Design the hatch over the robot's right-hand electrics box. It also carries the camera mast.

Take the opening's centre as datum, x across the robot and y to the rear. The steel deck's opening is 378 × 564 with corners of 15. Under the deck, two rails have M6 threads at x = ±150, y = ±299. The mast stands at (-25, 200) on a foot of 116 × 156, with four M6 screws at ±48 and ±68 from its own centre. Its cable entry, 25 across, passes down in the middle.

The mast weighs 4.3 kg, and the robot takes shocks of 5 g. A gloved hand must be able to lift the hatch. Rain may pass, since the box below is sealed. Keep within 420 × 650. Twenty are needed a year, painted like the deck.

A flat sheet on top of the deck needs no hinge or frame. It is 398 × 622, so it laps the opening by 10 at the sides and 29 at the ends, where the four screws pass through into the rails. The corner radius is 15, like the opening's.

I cut it from 3 mm mild steel. The mast's shock is 4.3 × 9.81 × 5 = 211 N, and its broad foot spreads that over the sheet. Four 6.6 holes and a 25.5 hole take the mast, which lifts off with the hatch.

The finger slot is 22 × 90, wide enough for gloved fingers. It lies at (-138, -138), clear of the mast's foot and near the outer edge, where the lift needs least force. Sharp from the cut, the edges could cut a hand that lifts the hatch, so the rim and the finger slot are broken by 0.3 on both faces before the hatch is painted.

CAD program (build123d, mm):

```python
"""Mast hatch."""

from functools import cache
from math import acos, atan2, cos, degrees, hypot, radians, sin, tan
from build123d import *

PANEL = 3.04
TUBE = 31.75
EDGE_BREAK = 0.3  # on the cut edges that a hand meets
CLEAR = {3: 3.4, 4: 4.5, 5: 5.5, 6: 6.6, 8: 9, 10: 11, 12: 13.5, 16: 17.5, 20: 22}
SIDES = (-1, 1)
CONTROL_Y = 410
WAY_X = (192, 272, 352)
EX_X = WAY_X[1]
DECK_FRONT = -790
RAIL_FRONT = DECK_FRONT + PANEL
CROSS_RAIL_Y = (RAIL_FRONT + TUBE / 2, -250, CONTROL_Y - 299, CONTROL_Y + 299)
DECK_HATCH = (398, 622)
GRIP_AT = (138, -138)
GRIP = (22, 90)
HATCH_SCREWS = [(x, y - CONTROL_Y) for x in (-150, 150) for y in CROSS_RAIL_Y[2:]]
MAST = (-297, 610)
MAX_Z = (Align.CENTER, Align.CENTER, Align.MAX)


def polar(r, angle):
    return r * cos(radians(angle)), r * sin(radians(angle))


def corners_of(u, v):
    return [(a * u, b * v) for a in SIDES for b in SIDES]


def both_ways(points):
    """An outline from its right half."""
    return [*points, *((-p[0], *p[1:]) for p in reversed(points) if p[0])]


def outline(points, plane=Plane.XY):
    """A face from corners (x, y), or (x, y, radius) where one is rounded."""
    runs = []
    for before, p, after in zip([points[-1], *points], points, [*points[1:], points[0]]):
        corner = Vector(p[:2])
        a, b = (Vector(before[:2]) - corner).normalized(), (Vector(after[:2]) - corner).normalized()
        half = radians(a.get_angle(b)) / 2
        r = p[2] if len(p) > 2 else 0
        runs.append([corner + a * (r / tan(half)), corner + (a + b).normalized() * (r / sin(half) - r), corner + b * (r / tan(half))] if r else [corner])
    edges = []
    for run, following in zip(runs, [*runs[1:], runs[0]]):
        edges += [Edge.make_three_point_arc(*run)] if len(run) > 1 else []
        edges += [Edge.make_line(run[-1], following[0])] if (run[-1] - following[0]).length > 1e-6 else []
    face = Face(Wire(edges))
    return plane * (face if face.normal_at().Z > 0 else -face)


def round_wheels(wheels):
    """The straights of a band round circles (x, y, r) that are listed anticlockwise: start, end and outward angle of each."""
    runs = []
    for (x0, y0, r0), (x1, y1, r1) in zip(wheels, [*wheels[1:], wheels[0]]):
        out = degrees(atan2(y1 - y0, x1 - x0) - acos((r0 - r1) / hypot(x1 - x0, y1 - y0)))
        runs.append((Vector(x0, y0) + Vector(polar(r0, out)), Vector(x1, y1) + Vector(polar(r1, out)), out))
    return runs


def band(wheels, grown=0, plane=Plane.XY):
    """The face inside a band round circles (x, y, r)."""
    wheels = [(x, y, r + grown) for x, y, r in wheels]
    runs, edges = round_wheels(wheels), []
    for (start, end, out), (following, _, turned), (x, y, r) in zip(runs, [*runs[1:], runs[0]], [*wheels[1:], wheels[0]]):
        edges += [Edge.make_line(start, end), Edge.make_three_point_arc(end, Vector(x, y) + Vector(polar(r, out + (turned - out) % 360 / 2)), following)]
    return plane * Face(Wire(edges))


def drill(spots, d, depth, plane=Plane.XY):
    """Holes from a plane inward."""
    with Locations(plane), Locations(*spots):
        Cylinder(d / 2, depth, align=MAX_Z, mode=Mode.SUBTRACT)


def drill_through(spots, d, plane=Plane.XY, reach=30):
    drill(spots, d, 2 * reach, plane.offset(reach))


def block(size, place=(0, 0, 0), r=0, mode=Mode.ADD):
    """A block that stands on place, its upright edges rounded by r."""
    extrude(outline([(*p, r) for p in both_ways([(size[0] / 2, -size[1] / 2), (size[0] / 2, size[1] / 2)])], Plane(place)), size[2], mode=mode)


def key_slot(width, length, plane, depth, mode=Mode.SUBTRACT):
    """A round-ended slot along the plane's x, from the plane outward."""
    extrude(band([(s * (length - width) / 2, 0, width / 2) for s in SIDES], plane=plane), depth, mode=mode)


def moved(spots, by):
    return [(u + by[0], v + by[1]) for u, v in spots]


def deck_hatch(s):
    block((*DECK_HATCH, PANEL), r=15)
    drill_through(HATCH_SCREWS, CLEAR[6])
    key_slot(*GRIP, Plane((s * GRIP_AT[0], GRIP_AT[1], 0), x_dir=(0, 1, 0)), PANEL)


@cache
def make_mast_hatch():
    mast = MAST[0] + EX_X, MAST[1] - CONTROL_Y
    with BuildPart() as p:
        deck_hatch(-1)
        drill_through([mast], 25.5)
        drill_through(moved(corners_of(48, 68), mast), CLEAR[6])
        rims = [wire for face in p.faces().filter_by(Plane.XY) for wire in face.wires() if wire.length > GRIP[1]]  # of hatch and finger slot, on both faces
        chamfer([e for wire in rims for e in wire.edges()], EDGE_BREAK)
    return p.part


result = make_mast_hatch()
```
